Six of these in each breaker, 3,600 a year, lead 630 A, and 20 kA for 4 s, through resin bushings in an earthed lid. Along the axis from the lid's surface, resin surrounds the conductor from −222 to 244 and is held by a metal flange with a bore of at least 40 mm between 12 and 34; below, a clamp grips it from −266 to −232. Outdoors above, a lug up to 7 mm thick for M20 sits at 263 between thin nuts and washers that reach 287, a cap leaves room up to 313, and the line may pull sideways with 500 N at 264.

Drawn ETP copper bar of 22 mm needs turning only at its ends and grooves. It gives 380 mm², so 630 A is 1.7 A/mm², and at least 9 mm remains for resin inside the flange. In 4 s at 20 kA, with no heat lost and its resistance rising with the heat, the bar warms from 20 °C by about 62 K, by 95 K in its grooves and by 174 K in its M20 thread.

The rod runs from −266, level with the clamp's lower edge, to 296. Above 245 it is turned down to 20 mm and threaded M20, which leaves 9 mm beyond the thickest lug's nut for the cap to grip.

Two grooves, 6 mm wide and 1 mm deep, lie near the ends of the resin and stop the rod from sliding through it. If the rod alone took the line's pull, it would see 500 × 252 / 1,045 = 121 MPa at the flange. Silver plating keeps the contact faces good.

CAD program (build123d, mm):

```python
"""Conductor rod."""

from build123d import *

TRUNK_TOP = 244
TAIL_L = 222
ROD_D, STUD_Z, ROD_TOP, TERMINAL = 22, TRUNK_TOP + 1, 296, 20  # M20 terminal stud
ROD_WAIST, ROD_WAIST_L, ROD_WAISTS = 20, 6, (10 - TAIL_L, TRUNK_TOP - 14)  # grooves that anchor the rod in the resin
POLE_DEPTH = 330
CLAMP_H = 34
CLAMP_Z = 81
ROD_END = CLAMP_Z - CLAMP_H / 2 - POLE_DEPTH


def outline(points, plane=Plane.XY):
    """A polygon through (x, y) or (x, y, corner radius)."""
    with BuildSketch(plane) as sketch:
        Polygon(*[p[:2] for p in points], align=None)
        for x, y, radius in (p for p in points if len(p) == 3):
            fillet(sketch.vertices().sort_by_distance((x, y, 0))[0], radius)
    return sketch.sketch


def half_section(points):
    """(radius, z) points of a round piece."""
    return outline(points, Plane.XZ)


def stepped(start, *steps, bore=0, edge=0.5, mouth=0):
    """Half section of a turned piece: each step is (diameter, z where it ends); both ends are chamfered by edge, the bore's by mouth."""
    points = []
    for d, end in steps:
        points += [(d / 2, points[-1][1] if points else start), (d / 2, end)]
    (r0, z0), (r1, z1), r = points[0], points[-1], bore / 2
    inside = [(r + mouth, z1), (r, z1 - mouth), (r, z0 + mouth), (r + mouth, z0)] if mouth else [(r, z1), (r, z0)]
    return half_section([(r0 - edge, z0), (r0, z0 + edge), *points[1:-1], (r1, z1 - edge), (r1 - edge, z1), *inside])


def groove(d, z, wide, inside=False):
    """Half section of a groove whose floor has the diameter d."""
    mouth = 0 if inside else d
    return half_section([(d / 2, z), (mouth, z), (mouth, z + wide), (d / 2, z + wide)])


with BuildPart() as rod:
    revolve(stepped(ROD_END, (ROD_D, STUD_Z), (TERMINAL, ROD_TOP), edge=2))
    for z in ROD_WAISTS:
        revolve(groove(ROD_WAIST, z, ROD_WAIST_L), mode=Mode.SUBTRACT)

result = rod.part
```
